A rail cart's battery rides in a tray that pulls out sideways. This piece closes the tray's outer end, locks it to the cart and carries the battery's fuse and connector. 60 a year.

y is from the tray's middle, z from the floor.

- Tray: a U, 632 wide outside, underside at z = 58, side walls to about z = 240. Its end is welded to this piece.
- Cart wall: lies behind, with an opening from y = -366 to 366 whose top is at z = 260. M8 threads at y = ±280, z = 282.
- Connector: M4 screws at y = -75 and -45, z = 118. Fuse: M4 at y = 58 and 162, z = 108.
- Two battery leads leave at y = ±272, z = 153, in bushes for 24 mm holes.
- A pull handle is welded on at z = 230.

The moving mass is 345 kg; allow 1.7 kN outward in a side knock. A cover closes over it.

One flat plate can close the tray and lock it. I laser-cut it from S235, which welds to tray and handle, and coat it with the tray.

It is 628 wide, 2 short of the tray's outside on each edge, which leaves a ledge for the weld. It runs from z = 58 to 300. The top 40 mm lap the cart's wall above the opening, so the plate is also the stop when the tray is pushed home. Two 9 mm holes in that lap take the M8 bolts. Each holds 0.85 kN in the side knock, and both can be reached from outside.

The plate is 8 thick. That lets the M4 screws of fuse and connector find their thread in the plate itself, without nuts behind, where the blocks are.

The leads pass through 24 mm holes at opposite ends, in line with the battery's posts, so plus and minus stay 544 apart there.

CAD program (FreeCAD, mm):

```python
"""Tray front."""

import FreeCAD as App
import Part
from FreeCAD import Vector

PLATE = 12
LIGHT = 8
CROSS_Y = 360
WAY_D = 24
BLOCK_W = 180
SLIDE_W = 36
SHIM_T = 2
TRAY_W = 2 * (CROSS_Y - PLATE / 2 - SLIDE_W - SHIM_T)
TRAY_TOP = 250
TRAY_T = 5
FRONT_W, FRONT_TOP, TRAY_BOLT_Y, TRAY_BOLT_Z = TRAY_W - 4, 300, 280, 282  # the tray's front, which is bolted to the cart's wall
BATTERY_PLUG_AT = (-60, 118)
BATTERY_FUSE_AT = (110, 108)
PACK_LEAD_Y = 272  # plus and minus leave the tray at opposite ends of its front
STRIP_T = 10
STRIP_SQUEEZE = 3
TRAY_H = TRAY_T + BLOCK_W + STRIP_T - STRIP_SQUEEZE
TRAY_Z = TRAY_TOP - TRAY_H
BLOCK_Z = TRAY_Z + TRAY_T
POST_Z = BLOCK_Z + BLOCK_W / 2
CHARGE_EARS = ((-15, 0), (15, 0))
FUSE_EARS = ((-52, 0), (52, 0))
CLEAR = {4: 4.5, 6: 6.6, 8: 9, 10: 11, 12: 13.5, 16: 17.5}  # clearance holes of ISO 273
TRAY_SCREWS = [(y + u, z + v) for (y, z), ears in ((BATTERY_PLUG_AT, CHARGE_EARS), (BATTERY_FUSE_AT, FUSE_EARS)) for u, v in ears]
TRAY_BOLTS = [(-TRAY_BOLT_Y, TRAY_BOLT_Z), (TRAY_BOLT_Y, TRAY_BOLT_Z)]


def holes(d, places):
    """Round holes, for the plate to subtract."""
    return [Part.makeCylinder(d / 2, LIGHT + 2, Vector(x, y, -1)) for x, y in places]


# upright, with y as the height above the floor
front = Part.makeBox(FRONT_W, FRONT_TOP - TRAY_Z, LIGHT, Vector(-FRONT_W / 2, TRAY_Z, 0))
front = front.cut(holes(WAY_D, [(-PACK_LEAD_Y, POST_Z), (PACK_LEAD_Y, POST_Z)]))
front = front.cut(holes(CLEAR[8], TRAY_BOLTS))
front = front.cut(holes(4, TRAY_SCREWS))  # tapped M4 for fuse and connector

result = front
Part.show(result)
```
